One reduction gear is to serve three small drives in a robot, two for wheels and one for a brush roller, so 180,000 are needed a year. It turns on a 2 mm steel pin between thrust faces at heights 2.5 and 12.9 above the outside of the case floor, the lower one a pad of diameter 4.4 that stands 0.5 above the surface round it; a brass pinion (module 0.5, 10 teeth, shift +0.3, height 2.8 to 7.8) drives it at 13.75 mm, and at height 8.4 to 12.4 it drives nylon gears of module 0.6 and shift −0.3, with 48 teeth at 18.6 mm in the wheels and 34 teeth at 14.4 mm in the roller. The roller's motor gives 7.5 mN m at 10,500 rpm and 38 mN m when it jams.

Both centre distances in the second mesh lead to the same pinion: 2 × 18.6 / 0.6 − 48 = 14 teeth, and 2 × 14.4 / 0.6 − 34 = 14. The first mesh gives 45 teeth. So one gear really can serve all three drives.

Acetal runs well on steel and against brass and nylon. Injection moulding forms both toothings in one piece, so they cannot slip.

The small teeth decide its strength. Running, they carry 7.5 × 4.5 / 4.2 = 8 N. A jam brings 41 N, or about 55 MPa at the root over 4 mm of face. That is near acetal's limit, so the drive must be cut off quickly.

The large wheel is 3.5 thick, with a recess 1.5 deep to even out the walls. The hub is 10.1 long, which leaves 0.3 of end play. At the lower end it is 7 wide, so the gate sits outside the thrust pad and its stub touches nothing.

CAD program (CadQuery, mm):

```python
"""First gear."""

from math import acos, cos, pi, radians, sin, tan
import cadquery as cq

SIDES = (1, -1)  # left, right
SHIFT, THINNING = 0.3, 0.08
FIRST_WHEEL = (0.5, 45, -SHIFT)
FIRST_PINION = (0.6, 14, SHIFT)
GEAR_BORE = 2.15
INNER_LAYER = (3, 6.5)
GEAR_ENDS = (2.6, 12.7)
GEAR_HUB = 7


def level(z):
    """A horizontal workplane at height z."""
    return cq.Workplane("XY", origin=(0, 0, z))


def gear_outline(plane, module, teeth, shift, gap=False):
    """Involute teeth of 20 degrees. A tooth points along +X, or a gap along -X."""
    pitch, angle = module * teeth / 2, radians(20)
    base, tip, root = pitch * cos(angle), pitch + module * (1 + shift), pitch - module * (1.25 - shift)
    involute = lambda r: tan(acos(base / r)) - acos(base / r)
    half = lambda r: module * (pi / 2 + 2 * shift * tan(angle) - THINNING) / (2 * pitch) + involute(pitch) - involute(max(r, base))
    foot = max(root, base)
    left, right = SIDES
    wire = plane
    for k in range(teeth):
        middle = 2 * pi * k / teeth + (pi + pi / teeth if gap else 0)
        at = lambda r, side: (r * cos(middle + side * half(r)), r * sin(middle + side * half(r)))
        start = at(root, right)
        wire = wire.lineTo(*start) if k else wire.moveTo(*start)
        if foot > root:
            wire = wire.lineTo(*at(foot, right))
        wire = (
            wire.threePointArc(at((foot + tip) / 2, right), at(tip, right))
            .lineTo(*at(tip, left))
            .threePointArc(at((foot + tip) / 2, left), at(foot, left))
        )
        if foot > root:
            wire = wire.lineTo(*at(root, left))
    return wire.close()


wheel = gear_outline(level(INNER_LAYER[0]), *FIRST_WHEEL, gap=True).extrude(INNER_LAYER[1] - INNER_LAYER[0])
pinion = gear_outline(level(INNER_LAYER[1]), *FIRST_PINION).extrude(GEAR_ENDS[1] - 0.2 - INNER_LAYER[1])
recess = level(INNER_LAYER[0]).circle(18 / 2).extrude(1.5, taper=5)
core = level(GEAR_ENDS[0]).circle(5 / 2).extrude(GEAR_ENDS[1] - GEAR_ENDS[0])
hub = level(GEAR_ENDS[0]).circle(GEAR_HUB / 2).extrude(INNER_LAYER[0] + 1.5 - GEAR_ENDS[0])
bore = level(GEAR_ENDS[0]).circle(GEAR_BORE / 2).extrude(GEAR_ENDS[1] - GEAR_ENDS[0])

gear = wheel.union(pinion).cut(recess).union(core).union(hub).cut(bore)

# lead-in chamfer of the bore
gear = gear.faces("<Z").edges(cq.selectors.RadiusNthSelector(0)).chamfer(0.3)

result = gear
```
